Cross bar of a forklift carriage, from which two forks hang. One sits at the top and one at the bottom, with 331 mm over their outer edges (ISO 2328 class 1A).

Measured from the face that the forks lie on and from the bar's outer edge:
- The fork's hook has a slot 16.5 wide, and its tongue reaches 12 past the edge behind it. Hooks are 100 wide.
- Forks must lock at 290, 220 or 150 either side of centre. The lock is a 10 mm screw, 10 behind the face, reaching 7 past the edge.
- Behind the bar stand two 20 mm carriage plates, 176 to 196 from centre, and two 12 mm posts, 318 to 330 from centre.

Worst load per fork, with its own weight: 4.4 kN down and 10 kN pulling forward at the upper hook. 200 a year, indoors.

The standard fixes the hook, so the bar gets a lip 16 thick and 13 high. That leaves 0.5 of play in the slot and 1 beyond the tongue.

I start from S355 flat bar, 80 × 30, sawn to 680. This is just the width over forks set at 290, so each hook has full support. The lip is milled, and so are six notches 10.5 wide and 8 deep for the lock screw. They are symmetrical about the centre, so one piece serves at the top and, turned over, at the bottom.

Thickness comes from the overhang. With a fork at 290, the pull acts 94 outside the carriage plate: 10,000 × 94 = 940 N m. Leaving out the lip, the section's modulus is 67 × 30² / 6 = 10,050 mm³, which gives 94 MPa. The downward load adds about 18. S355 carries that easily, and welds to the plates behind.

The part in build123d (millimetres):

```python
"""Fork bar. z = 0 is the lip's edge, x = 0 the face that the forks lie on; ISO 2328 class 1."""

import math
from build123d import *

Y = Vector(0, 1, 0)
SIDES = (-1, 1)
EDGE_BREAK = 0.3  # on cut edges that a hand meets
FORK_Y = 290
BAR_T = 30
BAR_H = 80
BAR_Y = 340
LIP = 16
LIP_H = 13
NOTCH = (10.5, 8)
NOTCHES = [s * (FORK_Y - 70 * k) for s in SIDES for k in range(3)]  # the inner two suit a EUR pallet, EN 13698-1


def sin(a):
    return math.sin(math.radians(a))


def tan(a):
    return math.tan(math.radians(a))


def block(x0, x1, y0, y1, z0, z1, mode=Mode.ADD):
    with Locations(((x0 + x1) / 2, (y0 + y1) / 2, (z0 + z1) / 2)):
        Box(abs(x1 - x0), abs(y1 - y0), abs(z1 - z0), mode=mode)


def shape(corners):
    """A sketch from corners (u, v) or (u, v, radius)."""
    points, ends, edges = [Vector(c[0], c[1]) for c in corners], [], []
    for k, (corner, p) in enumerate(zip(corners, points)):
        a, b = (points[k - 1] - p).normalized(), (points[(k + 1) % len(points)] - p).normalized()
        r, half = (corner[2] if len(corner) > 2 else 0), a.get_angle(b) / 2
        ends.append((p + a * (r / tan(half)), p + (a + b).normalized() * (r / sin(half) - r), p + b * (r / tan(half))) if r else (p,))
    for before, here in zip(ends[-1:] + ends, ends):
        if (here[0] - before[-1]).length > 1e-6:
            edges.append(Edge.make_line(before[-1], here[0]))
        if len(here) > 1:
            edges.append(Edge.make_three_point_arc(*here))
    return Face(Wire(edges))


def side(corners, y0, y1, mode=Mode.ADD):
    """Extrudes an outline in (x, z)."""
    extrude(Plane.XZ.offset(-y0) * shape(corners), y1 - y0, dir=Y, mode=mode)


def break_rims():
    """Breaks the edges of the lowest and the highest faces, but for those of screw holes. A piece's blank is the piece before that."""
    levels = edges().filter_by(Plane.XY).group_by(Axis.Z)
    chamfer([edge for edge in levels[0] + levels[-1] if not (edge.is_closed and edge.radius <= 10)], EDGE_BREAK)


CUT = Mode.SUBTRACT
blank = False

with BuildPart() as part:
    side([(0, 0), (0, -BAR_H), (BAR_T, -BAR_H), (BAR_T, -LIP_H), (LIP, -LIP_H), (LIP, 0)], -BAR_Y, BAR_Y)
    for y in NOTCHES:
        block(0, LIP, y - NOTCH[0] / 2, y + NOTCH[0] / 2, -NOTCH[1], 0, CUT)
    if not blank:
        break_rims()

result = part.part
```
